Inside the wrist head a spur pair carries the flange drive sideways. This is its driving gear, and it sits on the end of a shaft that lies on the bending axis.

Zero is the inner ring of the shaft's last bearing (30 bore), which the gear must clamp. A circlip round it leaves 43 mm free for the first 2 mm. The shaft is 20 mm, ends at 28 mm and has a 6 × 6 key. An M8 screw with a 23 × 4 washer pulls the gear on.

The head carries the gear in a 6808 bearing (40 × 52 × 7) at 8 to 15 mm. The mating gear has 44 teeth, module 2, is 96 mm away and lies at 17 to 29 mm. The room for the teeth is 111 mm across, from 14 mm outward. Peak torque is 26 N m at 2,500 rpm, greased. 4,000 a year.

A distance of 96 mm at module 2 leaves 52 teeth, 108 mm over the tips, in a room of 111. They are 12 mm wide, level with their mate, and carry 26 ÷ 0.052 = 500 N at peak.

The hub does three jobs in a row. Its first 7 mm are 37 mm across, enough to press on the bearing's inner ring and still pass inside the circlip. Next comes the seat for the 6808, ground 0.02 mm over 40 for a press fit. A 44 mm shoulder then stops that bearing. Most of the tooth force so goes into the head close to the teeth, and little of it bends the shaft's end.

The gear is 29 mm long, 1 more than the shaft, so the washer clamps gear and bearing together. A keyway runs right through and can be broached in one pass.

The blank is turned from 16MnCr5 bar, hobbed and case-hardened, and its seat and bore are ground.

CAD program (build123d, mm):

```python
"""First spur. Its z runs outward along the shaft; the brief's zero, the bearing's inner ring, is at z = 60."""

import math
from collections import namedtuple
from build123d import *

ORIGIN = (0, 0, 0)
FRONT = (1, 0, 0)
LEFT = (0, 1, 0)
UP = (0, 0, 1)
LEAD = 0.5
RAMP_ANGLE = 30
EDGE_BREAK = 0.4  # on the cut edges that a hand meets, where a piece is too large to tumble
PRESS = 0.02
BACKLASH = 0.08
CUTTER_RADIUS = 10
KEY_WIDTH = 6
KEY_ROOM = 2.8
Flat = namedtuple("Flat", "name at out length width high clear", defaults=(False,))
Groove = namedtuple("Groove", "name at out d width bore")
Rim = namedtuple("Rim", "name at out d arc", defaults=((0, 360),))
Turned = namedtuple("Turned", "outside inside", defaults=((),))
Teeth = namedtuple("Teeth", "module count start end thinned", defaults=(BACKLASH,))
Keyway = namedtuple("Keyway", "width reach start end")


def polar(radius, angle):
    return radius * math.cos(math.radians(angle)), radius * math.sin(math.radians(angle))


def on(origin, out):
    """The plane at origin that looks along out."""
    return Plane(origin, x_dir=LEFT if out[0] else FRONT, z_dir=out)


def at(origin, out=UP, turn=0):
    return on(origin, out).location * Rot(0, 0, turn)


def evenly(count, first=0):
    return tuple(first + 360 * k / count for k in range(count))


def steps(start, *lands):
    """(radius, z) along lands of (diameter, z at its end)."""
    points = []
    for diameter, end in lands:
        points += [(diameter / 2, start), (diameter / 2, end)]
        start = end
    return tuple(points)


def tip(teeth):
    return teeth.module * (teeth.count + 2)


def hub_keyway(bore, start, end, play=0):
    return Keyway(KEY_WIDTH + play, bore / 2 + KEY_ROOM, start, end)


SHANK_START = {"cross": 34, "J5": 54}  # on a shaft with a bevel gear at its other end: from that gear's apex, z = 0, to the shoulder for the bearings; "cross" is this gear's shaft
SHANK_LENGTH = 54
HUB_END = SHANK_START["cross"] + SHANK_LENGTH + 1
FIRST_SPUR_TEETH = Teeth(2, 52, 77, HUB_END)
FIRST_SPUR = Turned(steps(60, (37, 67), (40 + PRESS, 75), (44, 77), (tip(FIRST_SPUR_TEETH), HUB_END)), steps(60, (20, HUB_END)))
SPUR_KEYWAY = hub_keyway(20, 60, HUB_END)


def closed(corners):
    """The face inside corners that are one point, or the three points of an arc."""
    edges = []
    for here, after in zip(corners, (*corners[1:], corners[0])):
        if len(here) == 3:
            edges.append(Edge.make_three_point_arc(*here))
        edges.append(Edge.make_line(here[-1], after[0]))
    return Face(Wire(edges))


def outline(points):
    """The face inside points of (x, y) or (x, y, corner radius); a face is taken as it is."""
    if isinstance(points, Face):
        return points
    corners = []
    for before, here, after in zip((points[-1], *points[:-1]), points, (*points[1:], points[0])):
        corner, radius = Vector(here[:2]), here[2] if len(here) > 2 else 0
        back, ahead = (Vector(before[:2]) - corner).normalized(), (Vector(after[:2]) - corner).normalized()
        half = math.radians(back.get_angle(ahead)) / 2
        if radius:
            crown = corner + (back + ahead).normalized() * radius * (1 / math.sin(half) - 1)
            corners.append((corner + back * radius / math.tan(half), crown, corner + ahead * radius / math.tan(half)))
        else:
            corners.append((corner,))
    face = closed(corners)
    return face if face.normal_at().Z > 0 else outline(points[::-1])


def oblong(x0, x1, y0, y1, radius):
    return (x0, y0, radius), (x1, y0, radius), (x1, y1, radius), (x0, y1, radius)


def spun(points, origin=ORIGIN, axis=UP):
    """Points of (radius, z) revolved about an axis."""
    return on(origin, axis) * Solid.revolve(Plane.XZ * outline(points), 360, Axis.Z)


def rod(diameter, start, end, origin=ORIGIN, axis=UP):
    return Solid.make_cylinder(diameter / 2, end - start, on(origin, axis).offset(start))


def prism(points, start, end, plane=Plane.XY):
    return Solid.extrude(plane.offset(start) * outline(points), plane.z_dir * (end - start))


def cutter(cut):
    """The room that one machined feature takes."""
    if isinstance(cut, Flat):
        return prism(oblong(-cut.length / 2, cut.length / 2, -cut.width / 2, cut.width / 2, CUTTER_RADIUS), 0, cut.high, on(cut.at, cut.out))
    if isinstance(cut, Groove):
        return rod(cut.d, 0, cut.width, cut.at, cut.out)
    if isinstance(cut, Rim):
        corner = outline([(cut.d / 2 + x * EDGE_BREAK, z * EDGE_BREAK) for x, z in ((-2, 1), (2, -3), (2, 1))])
        return at(cut.at, cut.out, cut.arc[0]) * Solid.revolve(Plane.XZ * corner, cut.arc[1] - cut.arc[0], Axis.Z)
    inner, outer, top = cut.island / 2, cut.d / 2, cut.high
    mouth = [(outer, top), (inner, top)]
    long, wide = (cut.ramp, cut.ramp * math.tan(math.radians(RAMP_ANGLE))) if cut.ramp else (LEAD, LEAD)
    if cut.fit and cut.island:
        mouth[1:] = [(inner - wide, top), (inner, top - long)]
    elif cut.fit:
        mouth[:1] = [(outer, top - long), (outer + wide, top)]
    return spun(((inner, 0), (outer, 0), *mouth), cut.at, cut.out)


def drills(holes):
    """The room that a set of holes takes; threads are plain, at their major diameter."""
    lands = [(holes.d, -holes.thread), (holes.tap, 0)] if holes.tap else [(holes.d, 0)]
    *wall, (radius, _) = steps(-holes.depth, *lands)
    mouth = [(radius, radius - holes.countersink / 2), (holes.countersink / 2, 0)] if holes.countersink else [(radius, 0)]
    return [spun(((0, -holes.depth), *wall, *mouth, (0, 0)), point, holes.out) for point in holes.points]


def machine(cuts=(), holes=None):
    """Takes the cuts and holes off the part that is being built."""
    if cuts:
        add([cutter(cut) for cut in cuts], mode=Mode.SUBTRACT)
    if holes:
        add([drill for pattern in holes.values() for drill in drills(pattern)], mode=Mode.SUBTRACT)


def section_of(shape):
    """The closed (radius, z) section of a turned shape, its square outer corners chamfered."""
    inside = shape.inside or ((0, shape.outside[0][1]),)
    if inside[-1][1] < shape.outside[-1][1]:
        inside = (*inside, (0, shape.outside[-1][1]))
    corners, points = [Vector(p) for p in (*shape.outside, *inside[::-1])], []
    for before, here, after in zip((corners[-1], *corners[:-1]), corners, (*corners[1:], corners[0])):
        back, ahead = before - here, after - here
        if here.X > 0 and abs(back.dot(ahead)) < 1e-6 and ahead.cross(back).Z > 0 and min(back.length, ahead.length) > 1.6:
            points += [here + back.normalized() * LEAD, here + ahead.normalized() * LEAD]
        else:
            points.append(here)
    return [(p.X, p.Y) for p in points]


def half_tooth(radius, module, count, pressure, backlash):
    """Half the angle that an involute tooth spans at a radius."""
    pitch, angle = module * count / 2, math.radians(pressure)
    roll = math.acos(min(pitch * math.cos(angle) / radius, 1))
    return math.degrees((math.pi * module / 2 - backlash) / (2 * pitch) + math.tan(angle) - angle - math.tan(roll) + roll)


def toothed(teeth):
    """The face of a spur gear with a tooth on +x."""
    pitch = teeth.module * teeth.count / 2
    root = pitch - 1.25 * teeth.module
    radii = (max(pitch * math.cos(math.radians(20)), pitch - 0.9 * teeth.module), pitch, pitch + teeth.module + 0.05)
    halves = [half_tooth(r, teeth.module, teeth.count, 20, teeth.thinned) for r in radii]
    foot = halves[0] + math.degrees(0.16 * teeth.module / root)
    edges = []
    for angle in evenly(teeth.count):
        rising, falling = ([polar(r, angle + side * h) for r, h in zip(radii, halves)] for side in (-1, 1))
        edges += [Edge.make_line(polar(root, angle - foot), rising[0]), Edge.make_three_point_arc(*rising), Edge.make_line(rising[2], falling[2]),
                  Edge.make_three_point_arc(*falling[::-1]), Edge.make_line(falling[0], polar(root, angle + foot)),
                  Edge.make_line(polar(root, angle + foot), polar(root, angle + 360 / teeth.count - foot))]
    return Face(Wire(edges))


def tooth_gaps(teeth):
    rim = Face(Wire.make_circle(tip(teeth) / 2 + 1), [toothed(teeth).outer_wire()])
    return Solid.extrude(Pos(0, 0, teeth.start) * rim, (0, 0, teeth.end - teeth.start))


shape = FIRST_SPUR
teeth = [FIRST_SPUR_TEETH]
keyway = SPUR_KEYWAY
less = ()
cuts = ()
holes = None

with BuildPart() as piece:
    revolve(Plane.XZ * outline(section_of(shape)), Axis.Z)
    for gear in teeth:
        add(tooth_gaps(gear), mode=Mode.SUBTRACT)
    if keyway:
        with BuildSketch(Plane.XY.offset(keyway.start)):
            Rectangle(keyway.reach, keyway.width, align=(Align.MIN, Align.CENTER))
        extrude(amount=keyway.end - keyway.start, mode=Mode.SUBTRACT)
    if less:
        add(list(less), mode=Mode.SUBTRACT)
    machine(cuts, holes)

result = piece.part
```
